Small photoelectric sensors look straight ahead through the slanted front corners of a robot's shell. Each needs a closed recess that holds it and keeps dust out.

Datum: the middle of the sensor's seat; z forward along its beam, x outward; mm.

- Sensor: 6 mm barrel, 14 long behind the seat, with an 8 mm shoulder in front; bonded in.
- Shell: painted sheet at 45 degrees to the beam. Its inner face passes through z 24.9 on the axis and faces outward and forward equally.
- Window in the sheet: 35.4 along the slope by 23 high, centred on the axis. The pocket sits behind it.
- Free view: 10 degrees to every side of the beam.
- One piece should serve the left and the right corner.
- 600 a year.

A cup with a slanted flange would take several bends and seams in sheet; in ABS it is one moulding. The mould opens along the beam and parts across the flange, so the slope makes no undercut.

The room is 24 x 22 mm at its floor and widens by 1 degree toward the mouth, which serves as draft. Seen along the beam, the window is 25 x 23, so the cup's rim comes within 1 mm of its edges. On its longest side the wall is about 37 mm deep, and the view is still free to some 16 degrees.

Walls, floor and flange are all 2 mm. The floor's edge has R1 inside and R3 outside, which keeps the wall even round the bend. The flange, 50 x 36 mm, gives a bonding rim of at least 6 mm all round the window.

The sensor's 6.1 mm hole is central and the cup is symmetrical in height, so the piece turned over fits the other corner.

The model, in build123d:

```python
"""Sensor pocket."""

from math import sqrt
from build123d import *

HALF_WIDTH = 344
SIDE_END = 373
SHELL_T = 1.5
POCKET_Y = 316
POCKET_W = 25
POCKET_H = 23
POCKET_BACK = -374
POCKET_T = 2
POCKET_MOUTH = SIDE_END + HALF_WIDTH - SHELL_T * sqrt(2) - POCKET_Y + POCKET_BACK
POCKET_FACE = Plane((0, 0, POCKET_MOUTH), (1, 0, -1), (1, 0, 1))


def pocket_cup(grow=0):
    """The room in a sensor pocket, or with grow its outside; z points forward and x outward."""
    with BuildPart() as cup:
        with BuildSketch(Plane.XY.offset(-grow)):
            RectangleRounded(POCKET_W - 1 + 2 * grow, POCKET_H - 1 + 2 * grow, 1 + grow)
        extrude(amount=2 * POCKET_MOUTH, taper=-1)
        fillet(cup.faces().sort_by(Axis.Z)[0].edges(), POCKET_T / 2 + grow)
    return cup.part


with BuildPart() as pocket:
    add(pocket_cup(POCKET_T))
    split(bisect_by=POCKET_FACE, keep=Keep.BOTTOM)
    with BuildSketch(POCKET_FACE):
        RectangleRounded(POCKET_W * sqrt(2) + 15, POCKET_H + 13, 2)
    extrude(amount=-POCKET_T)
    back = pocket.faces().filter_by(POCKET_FACE).sort_by(Axis(POCKET_FACE.origin, POCKET_FACE.z_dir))[0]
    fillet(back.inner_wires()[0].edges(), POCKET_T / 2)
    add(pocket_cup(), mode=Mode.SUBTRACT)
    Hole(6.1 / 2, 5)

result = pocket.part
```
